Design the bolt on which a side stand's leg swings. The leg's fork straddles a fixed tongue, and the bolt turns with the fork.

Stack along the axis, from the head side:

- plain ear, 7.15 mm thick, 12 mm bore, with a 21 mm spot face for the head;
- slot, 9.7 mm wide, holding the tongue, 9.4 mm thick with a 12 mm bore;
- threaded ear, 9.15 mm, M10 × 1.25;
- lock nut, 11.9 mm high overall, tightened to 30 N·m.

Tightening must not close the slot. A spring wire sweeps over the head, 10 mm above the plain ear. The tongue loads the bolt sideways with up to 3.6 kN when parked and 5.4 kN once, over 40,000 swings. The joint is greased but open to water and salt. 20,000 a year.

The shoulder does two jobs. At 11.9 mm it runs in the tongue's 12 mm bore, and its end seats on the inside of the threaded ear. Ear and slot add up to 16.85 mm; the shoulder is 17.15 mm long, so the head stands 0.3 mm clear and cannot pull the fork together.

At 5.4 kN the tongue presses on the shoulder with 48 MPa. The bolt is clamped to the threaded ear and has 0.1 mm of play in the plain one, so the threaded ear may take the whole load: through the 8.2 mm undercut that is 102 MPa in shear. Acting 4.85 mm from the seat, the load also tilts the bolt with 26 N·m. The nut's 30 N·m pull the shoulder down with about 15 kN, and the seat, a ring from 10 to 11.9 mm, starts to lift only at about 38 N·m. The undercut lets the thread end short of the shoulder, so that the shoulder seats squarely.

Below the shoulder the bolt is 25 mm long, which leaves about 4 mm beyond the nut. The 17 mm hexagon is 7 mm high and passes 2.7 mm under the spring wire.

The bolt is cold headed from 23MnB4, its thread is rolled, and it is hardened to class 10.9. The shoulder is ground for the running fit, and zinc plating protects it.

The part in FreeCAD (millimetres):

```python
"""Pivot bolt."""

from math import cos, radians, sin, tan

import FreeCAD as App
import Part
from FreeCAD import Vector

EDGE = 0.5
SLOT_W = 9.7
HEAD_Z = 12
SHOULDER_D = 11.9
SHOULDER_L = SLOT_W / 2 + HEAD_Z + 0.3
THREAD_D = 10
THREAD_L = 25
UNDERCUT_D = 8.2
UNDERCUT_L = 2
HEAD_AF = 17
HEAD_H = 7
HEX_CHAMFER = 30


def hexagon(af, height):
    """A hexagon on z = 0, with its corners chamfered at the top."""
    r = af / 2 / cos(radians(30))
    points = [Vector(r * cos(radians(a)), r * sin(radians(a)), 0) for a in range(0, 360, 60)]
    prism = Part.Face(Part.makePolygon(points + points[:1])).extrude(Vector(0, 0, height))
    cone = Part.makeCone(af / 2 + height / tan(radians(HEX_CHAMFER)), af / 2, height)
    # the cone's seam goes to the middle of a flat, so that it splits no corner
    cone.rotate(Vector(0, 0, 0), Vector(0, 0, 1), 90)
    return prism.common(cone)


bolt = hexagon(HEAD_AF, HEAD_H)
z = 0
for d, length in ((SHOULDER_D, SHOULDER_L), (UNDERCUT_D, UNDERCUT_L), (THREAD_D, THREAD_L - UNDERCUT_L)):
    z -= length
    bolt = bolt.fuse(Part.makeCylinder(d / 2, length, Vector(0, 0, z)))

end = [e for e in bolt.Edges if e.BoundBox.ZMax < z + EDGE]
result = bolt.makeChamfer(2 * EDGE, end)
Part.show(result)
```
